Each of a spraying drone's eight motors needs a shaft that centres the bell and the propeller and passes 62 N of upward thrust to the bearings. That makes 160 a year. With the motor's mounting face as zero, two bearings of 8 mm bore lie at 2 to 8 mm and 23 to 29 mm, with a loose sleeve between their inner rings. The bell's web has an 11 mm bore from 33 to 38 mm and two M3 threads 18 mm apart. The propeller's hub is 26 mm across, with a 4 mm centre hole and two screws on the same 18 mm. Its torque, up to 1.4 N m, should go straight to the bell. The shaft must come out of the bearings for service, and it runs in spray.

All the fits share one axis, so the shaft is turned in one piece. Stainless 303 cuts freely and stands the spray once passivated.

The journal is 7.99 mm, so it slides out of the bearings. Above it an 11.03 mm collar is pressed into the bell, and the collar's lower face rests on the upper inner ring at 29 mm. The journal ends at 2.3 mm, 0.3 mm short of the lower ring's face. A washer and an M4 screw in the shaft's end therefore clamp rings and sleeve together, not the shaft alone. The thread is 10 mm deep. On the screw's stress area of 8.8 mm², 62 N adds only 7 MPa.

On top, a disc 26 mm across and 2.5 mm thick seats the propeller, with a 3.96 mm pilot to centre it. Two 3.4 mm holes let the propeller's screws pass through the disc into the bell's threads. The torque goes that way, and the press fit only has to centre.

The model, in CadQuery:

```python
"""Motor shaft."""

import cadquery as cq

M3_CLEAR = 3.4
LEAD_IN = 0.4
MOTOR_H = 40.5
BASE_H = 8
TOWER_H = 29
BEARING_BORE = 8
BEARING_W = 6
BELL_TOP = 38
BEARING_ZS = (BASE_H - BEARING_W, TOWER_H - BEARING_W)
JOURNAL_D = BEARING_BORE - 0.01
SHAFT_Z = BEARING_ZS[0] + 0.3  # short of the lower ring's face, so that the washer clamps rings and sleeve
COLLAR_D, COLLAR_PRESS = 11, 0.03
DISC_D, PILOT_D, PILOT_H, PROP_PCD = 26, 4, 4, 18
END_THREAD = 10
PROP_SCREWS = [(s * PROP_PCD / 2, 0) for s in (-1, 1)]

SHAFT_PROFILE = ((JOURNAL_D / 2 - LEAD_IN, SHAFT_Z), (JOURNAL_D / 2, SHAFT_Z + LEAD_IN), (JOURNAL_D / 2, TOWER_H),
                 ((COLLAR_D + COLLAR_PRESS) / 2 - 0.3, TOWER_H), ((COLLAR_D + COLLAR_PRESS) / 2, TOWER_H + 0.8), ((COLLAR_D + COLLAR_PRESS) / 2, BELL_TOP),
                 (DISC_D / 2, BELL_TOP), (DISC_D / 2, MOTOR_H), (PILOT_D / 2 - 0.02, MOTOR_H), (PILOT_D / 2 - 0.02, MOTOR_H + PILOT_H - LEAD_IN),
                 (PILOT_D / 2 - LEAD_IN, MOTOR_H + PILOT_H))

shaft = (
    cq.Workplane("XZ")
    .polyline([(0, SHAFT_Z), *SHAFT_PROFILE, (0, MOTOR_H + PILOT_H)])
    .close()
    .revolve(360, (0, 0, 0), (0, 1, 0))
    .copyWorkplane(cq.Workplane("XY", origin=(0, 0, MOTOR_H)))
    .pushPoints(PROP_SCREWS)
    .hole(M3_CLEAR)
    .copyWorkplane(cq.Workplane("XY", origin=(0, 0, SHAFT_Z)))
    .circle(2)
    .cutBlind(END_THREAD)
    .copyWorkplane(cq.Workplane("XY", origin=(0, 0, SHAFT_Z)))
    .circle(1.65)
    .cutBlind(END_THREAD + 2.5)
)

result = shaft
```
